Two opposite corners of a portable instrument of up to 3.5 kg need this guard against drops of 0.75 m; with 3,000 instruments a year, that makes 6,000. Take the centre of the corner's 13 mm radius as origin, with the shell's seams at z = 18 and 45.5; the shell leans inward by 1° going up. The corner itself is an open pocket that reaches back to x = -7 and y = -11.3. In it a post, 11.4 mm thick near the lower seam, stands at (1.5, 1.5). A strap ring, 24 mm across and of 3 mm wire, hangs round the post at z = 33.5; its strap leaves along the x side, toward -y, and the ring must swing freely. On each side of the corner, 13.5 mm behind the origin, an upright rib 2.6 mm wide stands 1 mm out of the shell. Other guards sit above and below.

A guard that also lets a strap ring through has to be soft and hollow, so I mould it in TPE. The skin is 3 mm thick, with a cushion 22.5 mm high that adds 1.5 mm round the outside. On the legs, the ground therefore meets 4.5 mm of rubber before the shell, but only 3.5 mm before the ribs, which stand 1 mm out of it. On the strap's side, the rib lies behind most of the short length of cushion that has shell behind it. At the corner itself the cushion has no shell behind it, only the open pocket: below the opening for the ring, the rubber can bend in by about 5 mm before it meets the post. Above the opening, the cushion ends at z = 43, just where the pocket's roof begins, so the edge of that roof has only the skin before it, 3.4 mm thick there. A drop test on this corner must show whether that is enough.

A 1.9 mm web at the lower edge goes over the post through an 11.6 mm hole and closes the floor of the pocket. When the shells are shut, the web is trapped, so the guard needs no glue or screw. Grooves over the two ribs stop the legs from sliding along the walls.

The window runs from z = 28 to 41, so the 3 mm wire has room to tilt. It reaches 9.5 mm back on the strap's side but only to the origin on the other, which keeps more rubber where no strap runs.

The part in CadQuery (millimetres):

```python
"""Middle bumper."""

import cadquery as cq
from math import hypot

WIDTH = 281
DEPTH = 179
CORNER = 13
DRAFT = 1
SEAM_1 = 18
SEAM_2 = 45.5
CORNER_X, CORNER_Y = WIDTH / 2 - CORNER, DEPTH / 2 - CORNER
LEG = 16.5
SKIN = 3
PAD = 1.5
MIDDLE_PADS = [(20.5, 43)]
WINDOW_Z, WINDOW_SIDE = (28, 41), -9.5
KEY_AT = -13.5
KEY_SIZE = 2.6
WEB_T, WEB_HOLE = 2, 11.6
POST_X = 129
POST_Y = 78
POCKET_X, POCKET_Y = 120.5, 65.2


def level(z, x=0, y=0):
    return cq.Workplane("XY", origin=(x, y, z))


def rounded(width, depth, r):
    return cq.Sketch().rect(width, depth).vertices().fillet(r)


def corner_block(z0, z1, out):
    """A solid corner, `out` beyond the shell, cut off at the ends of a bumper's legs."""
    middle, size = (CORNER + out - LEG) / 2, CORNER + out + LEG
    return (
        level(z0, middle, middle)
        .rect(size, size)
        .extrude(z1 - z0)
        .edges("|Z")
        .edges(">(1,1,0)")
        .fillet(CORNER + out)
    )


def cushion(z0, z1):
    """A raised band round a bumper."""
    inner, outer, end = CORNER + SKIN - 0.5, CORNER + SKIN + PAD, 2 - LEG
    band = (
        level(z0)
        .moveTo(end, inner)
        .lineTo(0, inner)
        .tangentArcPoint((inner, 0), relative=False)
        .lineTo(inner, end)
        .lineTo(outer, end)
        .lineTo(outer, 0)
        .tangentArcPoint((0, outer), relative=False)
        .lineTo(end, outer)
        .close()
        .extrude(z1 - z0)
        .edges("(|Y and <X) or (|X and <Y)")
        .fillet(3)
    )

    def outside(e):
        return all(hypot(max(p.x, 0), max(p.y, 0)) > outer - 0.01 for p in (e.startPoint(), e.endPoint()))

    def on_rim(e):
        return min(e.Center().x, e.Center().y) < end + 2 or abs(e.tangentAt(0.5).z) < 0.5

    return band.edges().filter(lambda e: outside(e) and on_rim(e)).fillet(PAD - 0.2)


bumper = corner_block(SEAM_1 + 0.1, SEAM_2 - 0.2, SKIN)

# Hollow, but for a web that goes over the ring post and closes the floor of the ring's pocket
hull = (
    level(SEAM_1, -CORNER_X, -CORNER_Y)
    .placeSketch(rounded(WIDTH, DEPTH, CORNER))
    .extrude(SEAM_2 - SEAM_1, taper=DRAFT)
)
web = (
    level(SEAM_1, POCKET_X - CORNER_X + 15.3, POCKET_Y - CORNER_Y + 15.3)
    .placeSketch(rounded(30, 30, 4))
    .extrude(WEB_T, taper=DRAFT)
)
bumper = bumper.cut(hull.cut(web))
bumper = bumper.cut(level(SEAM_1, POST_X - CORNER_X, POST_Y - CORNER_Y).circle(WEB_HOLE / 2).extrude(WEB_T))

bumper = bumper.union(cushion(*MIDDLE_PADS[0]))

# Window for the strap ring, longer on the strap's side
window = (
    level(WINDOW_Z[0], 0, WINDOW_SIDE)
    .box(30, 30, WINDOW_Z[1] - WINDOW_Z[0], centered=False)
    .edges("(|Y and <X) or (|X and <Y)")
    .fillet(1.5)
)
bumper = bumper.cut(window)

# Grooves that go over the ribs on the shell's corners
key_out = CORNER - 0.3
grooves = (
    level(SEAM_1)
    .pushPoints([(KEY_AT, key_out), (key_out, KEY_AT)])
    .rect(KEY_SIZE, KEY_SIZE)
    .extrude(SEAM_2 - SEAM_1, taper=DRAFT)
)
bumper = bumper.cut(grooves)

result = bumper
```
